Two of these axles carry and drive a rail-hung irrigation carriage; 400 are needed a year. Measured from the axle's middle, two bearing inserts of 20 mm bore sit at 250 mm each side, held by their own grub screws. Two wheel hubs, 48 mm wide with 20 mm bore, are centred at 330 mm each side and must not slide. On the left, a sprocket hub reaches from 270 to 298 mm. On one of the two axles a second one reaches from 126 to 154 mm; the drive chain pulls on it 150 mm from the middle, on a pitch circle of 61 mm. All hubs take 6 x 6 x 25 mm keys.

A wheel carries up to 600 N, the drive passes at most 14 N m, and the axle turns at 60 rpm in wet air. Hangers of the track may come as near as 361 mm from the middle.

Every bore is 20 mm, so the axle can be plain ground stainless bar, h7 as the bearing inserts ask, with no turned seats. Circlips in four grooves hold the wheels, one on each side of each hub. At 716 mm long, the end clears a hanger by 3 mm and leaves 2.7 mm of bar beyond the outer groove.

Four keyseats, 3.5 mm deep, lie in one line, so they are cut in one clamping. Both axles get all four, though only one uses the second sprocket's. That keeps a single part.

The wheels stand outside the bearings, so their bending is the same all the way between them: 600 N x 80 mm = 48 N m. The drive chain pulls with up to 14 N m / 30.5 mm = 459 N, 100 mm from one bearing and 400 mm from the other, and can add 459 N x 100 mm x 400 mm / 500 mm = 37 N m. The weakest place is the keyseat at 140 mm, with a section modulus of about 600 mm3, and at worst it sees 85 N m, or about 140 MPa. Even soft 304 bar yields only at about 200 MPa, so the axle stays straight. But it turns, so this stress reverses 60 times a minute, and the keyseat's edges about double it, to 280 MPa. Soft 304 bears only about 240 MPa of that for long, so at full load the axle would crack in time. The bar must be duplex stainless 1.4462, also ground to h7, which bears about 350 MPa. At 14 N m a key presses on its hub with about 29 MPa.

The part in FreeCAD (millimetres):

```python
"""Axle. Ground bar, h7, as the UCP204 inserts ask."""

import FreeCAD as App
import Part
from FreeCAD import Vector

KEY_W = 6
KEY_L = 25
KEY_SUNK = 3.5
CLIP_SLOT = 1.3
CLIP_SUNK = 0.5
LEAD = 1  # lead-in chamfers
GAUGE = 660
RAIL_X = GAUGE / 2
HUB_W = 48
AXLE_D, AXLE_L = 20, 716
AXLE_CHAIN_X, DRIVE_CHAIN_X = -294, -150
TOOTH_W = 7.2
SPROCKET_L = 28
SPROCKET_MID = (SPROCKET_L - TOOTH_W) / 2
AXLE_KEYS = (-RAIL_X, RAIL_X, AXLE_CHAIN_X + SPROCKET_MID, DRIVE_CHAIN_X + SPROCKET_MID)
AXLE_GROOVES = (-RAIL_X + HUB_W / 2, RAIL_X - HUB_W / 2 - CLIP_SLOT,
                -RAIL_X - HUB_W / 2 - CLIP_SLOT, RAIL_X + HUB_W / 2)  # inner pair, outer pair


def keyseat(z, d):
    """A closed DIN 6885 keyseat on the +x side of a shaft along z."""
    x = d / 2 - KEY_SUNK
    r = KEY_W / 2
    top = z + KEY_L / 2
    bottom = z - KEY_L / 2
    a, b = Vector(x, -r, bottom + r), Vector(x, -r, top - r)
    c, e = Vector(x, r, top - r), Vector(x, r, bottom + r)
    slot = Part.Wire([
        Part.LineSegment(a, b).toShape(),
        Part.Arc(b, Vector(x, 0, top), c).toShape(),
        Part.LineSegment(c, e).toShape(),
        Part.Arc(e, Vector(x, 0, bottom), a).toShape(),
    ])
    return Part.Face(slot).extrude(Vector(KEY_W, 0, 0))


def groove(d, z, width):
    base = Vector(0, 0, z)
    return Part.makeCylinder(d, width, base).cut(Part.makeCylinder(d / 2, width, base))


axle = Part.makeCylinder(AXLE_D / 2, AXLE_L, Vector(0, 0, -AXLE_L / 2))
axle = axle.makeChamfer(LEAD, [e for e in axle.Edges if isinstance(e.Curve, Part.Circle)])
for z in AXLE_GROOVES:
    axle = axle.cut(groove(AXLE_D - 2 * CLIP_SUNK, z, CLIP_SLOT))
for z in AXLE_KEYS:
    axle = axle.cut(keyseat(z, AXLE_D))

result = axle
Part.show(result)
```
